A toy robot drives on two wheels near its middle. Small free rollers ahead of and behind them keep the body from pitching.

- Axis: a fixed steel pin, 1.5 mm across. The front pins are 4 mm above the floor, and those rollers touch it.
- Pocket: 3.6 mm wide, with 4.4 mm of radius round the pin.
- The robot runs at 0.27 m/s. It also turns on the spot, and then the front rollers are dragged sideways over the floor. They must not hold it back or leave marks.
- Dust and crumbs get in; nobody will oil it.
- A child leaning on the robot can put 50 N on one roller.
- The same piece goes in all places, either way round, four to a robot: 400,000 a year.

Being dragged sideways decides the material. A rubber tread would grip and fight each turn, while acetal slides on the floor. It also runs dry on a steel pin.

The front pin's height gives the 8 mm diameter. The pocket leaves 0.4 mm round the roller and 0.2 at each side of its 3.2 mm width. The tread is slightly crowned, and its edges are rounded by 0.6 mm so that they don't dig in during a turn.

The bore is 1.7 mm, loose enough for some dust. Only a small hub, 3.6 mm across, reaches the full width; the side faces lie 0.4 mm back. That keeps rubbing near the pin, and the mould's gate can sit on the sunk face.

With 50 N on 2.6 mm of bore, the pressure is 50 / (1.5 × 2.6) = 13 MPa, which acetal takes.

The model, in CadQuery:

```python
"""Roller."""

import cadquery as cq

ROLLER_D, ROLLER_W = 8, 3.2
PIN_D = 1.5
RUN = 0.1

half = ROLLER_W / 2
roller = (
    cq.Workplane("XZ")
    .polyline([
        (0, -half),
        (1.8, -half),
        (2, -half + 0.4),
        (ROLLER_D / 2 - 0.05, -half + 0.4),
        (ROLLER_D / 2, 0),
        (ROLLER_D / 2 - 0.05, half - 0.4),
        (2, half - 0.4),
        (1.8, half),
        (0, half),
    ])
    .close()
    .revolve(360, (0, 0), (0, 1))
)

# The running bore, with a lead-in at both mouths
roller = (
    roller.faces(">Z")
    .workplane(origin=(0, 0, 0))
    .hole(PIN_D + 2 * RUN)
    .edges(cq.selectors.RadiusNthSelector(0))
    .chamfer(0.3)
)

# The rounded rims of the tread
roller = roller.edges(cq.selectors.RadiusNthSelector(-2)).fillet(0.6)

result = roller
```
